Two of these per drone (1,000 a year) join a spray lance to its tip and house the anti-drip valve. Pressure: 3 bar, relief at 4. Crop chemicals.

Datum: the body's top face, depths downward.

- Lance: M8 × 0.75, enters 9 mm; its end squeezes a 4 × 7 × 3.5 mm rubber washer to 3 mm. A 13 mm lock nut on the top face takes 2 N m, with the body held by a spanner.
- Valve: 6 mm ball, opening downward at 0.5 bar. Its spring, 5.5 mm outside, gives 0.65 N with its foot 6.7 mm below the ball's centre. It stands on a 9 × 0.8 mm washer and a 9.8 × 0.8 mm internal circlip.
- Tip cap: 28 mm outside, M18 × 1.5, mouth at 20.5 mm; its gasket's face lies 9.3 mm further down.
- Bleed screw: M3 × 8 on a 0.5 mm washer; its wings begin 5 mm from its seat and must turn past the cap.

The valve sets the inside. A 4 mm port has 12.6 mm² of area, so 0.65 N opens at 0.5 bar. The ball's seat is at 18.5 mm. Below it a 9.2 mm bore takes ball, spring and washer, and a groove near its end holds the circlip, so the valve stays shut while a tip is off.

The lance's thread runs 1.8 mm past the tube's end. The washer's seat is at 12 mm, which gives the 3 mm squeeze.

Below a short cone at its top, the body is 20 mm across down to a shoulder at 20 mm, 0.5 mm short of the cap's mouth. It ends at 30 mm, which squeezes the tip's gasket by 0.2 mm.

The bleed screw's flat lies 9.3 mm from the axis. Its wings then start at 14.8 mm, clear of the cap's 14 mm radius. Two flats 18 mm apart take the spanner.

Acetal resists the mix and turns well. The flats and the bleed seat are milled.

The part in FreeCAD (millimetres):

```python
"""Nozzle body."""

import FreeCAD as App
import Part
from FreeCAD import Vector

SIDES = (1, -1)
LANCE_D = 8
LANCE_ENTRY = 9
NOZZLE_D = 20
NOZZLE_SHOULDER = 20
NOZZLE_L = 30
NOZZLE_THREAD = 18
VALVE_SEAT = -18.5
VALVE_BORE = 9.2
VALVE_PORT = 4
NOZZLE_FLATS = (18, 10)                     # a spanner holds the body while its lock nut takes 2 N m, four times the cap's torque
LANCE_GAP = 3
BLEED_Z = -15.5
BLEED_FLAT = 9.3
VALVE_GROOVE = (4.9, -29, -27.9)


def outline(corners):
    """A flat face from corners (x, z)."""
    points = [Vector(x, 0, z) for x, z in corners]
    return Part.Face(Part.makePolygon(points + points[:1]))


def rod(d, z0, z1, at=Vector(0, 0, 0), axis=Vector(0, 0, 1)):
    return Part.makeCylinder(d / 2, z1 - z0, at + axis * z0, axis)


def block(xs, ys, zs):
    return Part.makeBox(*(abs(b - a) for a, b in (xs, ys, zs)), Vector(min(xs), min(ys), min(zs)))


BACK_X = Vector(-1, 0, 0)
TAP_PAST, LANCE_CORE = 1.8, 7.2
NOZZLE_OUT = [(7, 0), (NOZZLE_D / 2, -4), (NOZZLE_D / 2, -NOZZLE_SHOULDER)]
NOZZLE_RELIEF, NOZZLE_TAP, NOZZLE_CORE = (7.8, -NOZZLE_SHOULDER - 2.65), -LANCE_ENTRY - TAP_PAST, (LANCE_CORE, -LANCE_ENTRY - LANCE_GAP)

r, core = NOZZLE_THREAD / 2, NOZZLE_CORE[0] / 2
profile = outline([*NOZZLE_OUT, (NOZZLE_RELIEF[0], -NOZZLE_SHOULDER), NOZZLE_RELIEF, (r, NOZZLE_RELIEF[1]), (r, 1 - NOZZLE_L), (r - 1, -NOZZLE_L),
                   (VALVE_BORE / 2, -NOZZLE_L), (VALVE_BORE / 2, VALVE_SEAT), (VALVE_PORT / 2, VALVE_SEAT), (VALVE_PORT / 2, NOZZLE_CORE[1]),
                   (core, NOZZLE_CORE[1]), (core, NOZZLE_TAP), (LANCE_D / 2, NOZZLE_TAP), (LANCE_D / 2, 0)])
part = profile.revolve(Vector(0, 0, 0), Vector(0, 0, 1), 360)
at = Vector(0, 0, BLEED_Z)
part = part.cut([rod(2 * VALVE_GROOVE[0], *VALVE_GROOVE[1:]), rod(10, BLEED_FLAT, 12, at, BACK_X), rod(3, 0, 12, at, BACK_X),
                 *[block((-10, 10), (s * NOZZLE_FLATS[0] / 2, s * NOZZLE_D), (-NOZZLE_FLATS[1], 0)) for s in SIDES]])

result = part.removeSplitter()
Part.show(result)
```
